A knob outside a toy's body has to turn a pawl inside its clockwork motor, through this shaft. Along the axis from the motor's mid-plane (z = 0, mm), the knob's plastic bore, 1.42 ± 0.035 and 7 deep, opens at z −33. The shaft leaves the body through a notch 2.9 by 3.4 in the robot's hand, whose outside lies at z −32. The pawl's bore, also 1.42 ± 0.035, runs from z −0.1 to 3.8 and needs a firm stop at −0.1; below that the pawl has a pocket 3.6 across. A loose gear turns on the shaft with a 1.6 bore from z −4.3 to −0.7, and the case has 1.6 holes from −5.5 to −4.4 and from 3.9 to 5.5. Neither knob nor pawl may slip at 15 N mm, or at 100 when a child forces the knob backward, and a 70 N outward pull on the knob must pass into the gear's upper face. Indoor toy, touched by children; 200,000 a year.

Everything on this shaft has nearly the same bore, so it can be plain 1.5 mm wire, 46 mm long, from z −40 to 6. The wire is held to ±0.025 mm, which makes both press fits 0.02 to 0.14 mm tight. Knurls under knob and pawl, drawn plain, add grip against turning; whether the loosest fit holds 100 N mm must be tested. The ±0.025 mm holds over knurls and plating too, since the gear and the case's wall at z −5.5 to −4.4, with their 1.6 holes, go on over the knob's end.

The knob's fit alone must also carry the 70 N pull, and the knurls can't be relied on for that. The loosest knobs must be pull-tested some weeks after pressing, since one that comes off could choke a child. The tightest fit stretches a bore by 0.14 / 1.385 = 10%, about where acetal, the plastic of knob and pawl, yields; these must be checked for splits after the same wait.

The stop and the pull need one shoulder: a collar 2.6 mm across and 0.5 thick at z −0.6 to −0.1. I head it from the wire itself, since a separate ring would have to hold 70 N by its own fit. The pull shears it over π × 1.5 × 0.5 = 2.4 mm², or 30 MPa. The collar lies in the pawl's pocket, 0.1 mm above the gear.

Bolt steel 23MnB4 heads well and can be hardened afterwards. Nickel plating protects the length that shows at the hand. Both ends have 0.3 mm chamfers to enter the bores.

The part in build123d (millimetres):

```python
"""Winding shaft. Hardened wire. The pawl is pressed down onto its collar, which also takes a pull on the knob.

It is knurled under the knob and the pawl; the knurls are drawn plain"""

from build123d import *

shaft_d = 1.5
knob_x = -33
knob_grip = 7
bead_d, bead_t, bead_edge, shaft_tip = 2.6, 0.5, 0.1, 0.5  # the shaft's headed collar, and how far its end stands out of the case
lead_in = 0.3
face = 1.1
drive_face = 1.9
gear_gap = 0.2
wheel_gap = 0.5
end_play = 0.1
case_w = 11
case_wall = 1.1
gear_floor = -case_w / 2 + case_wall
low_z = gear_floor + gear_gap  # underside of the motor's lowest wheels
mid_z = low_z + face + wheel_gap  # underside of the loose gear's teeth
gears_top = mid_z + drive_face
pinion_top = bead_z = gears_top + end_play
shaft_ends = (knob_x - knob_grip, case_w / 2 + shaft_tip)
on_bottom = (Align.CENTER, Align.CENTER, Align.MIN)


def spindle(d, z0, z1, tip=0):
    """A round length on the Z axis, with a lead-in on both ends if tip is given."""
    with BuildPart() as round_bar:
        with Locations((0, 0, z0)):
            Cylinder(d / 2, z1 - z0, align=on_bottom)
        if tip:
            chamfer(round_bar.edges().filter_by(GeomType.CIRCLE), tip)
    return round_bar.part


with BuildPart() as shaft:
    add(spindle(shaft_d, *shaft_ends, lead_in))
    add(spindle(bead_d, bead_z, bead_z + bead_t, bead_edge))

result = shaft.part
```
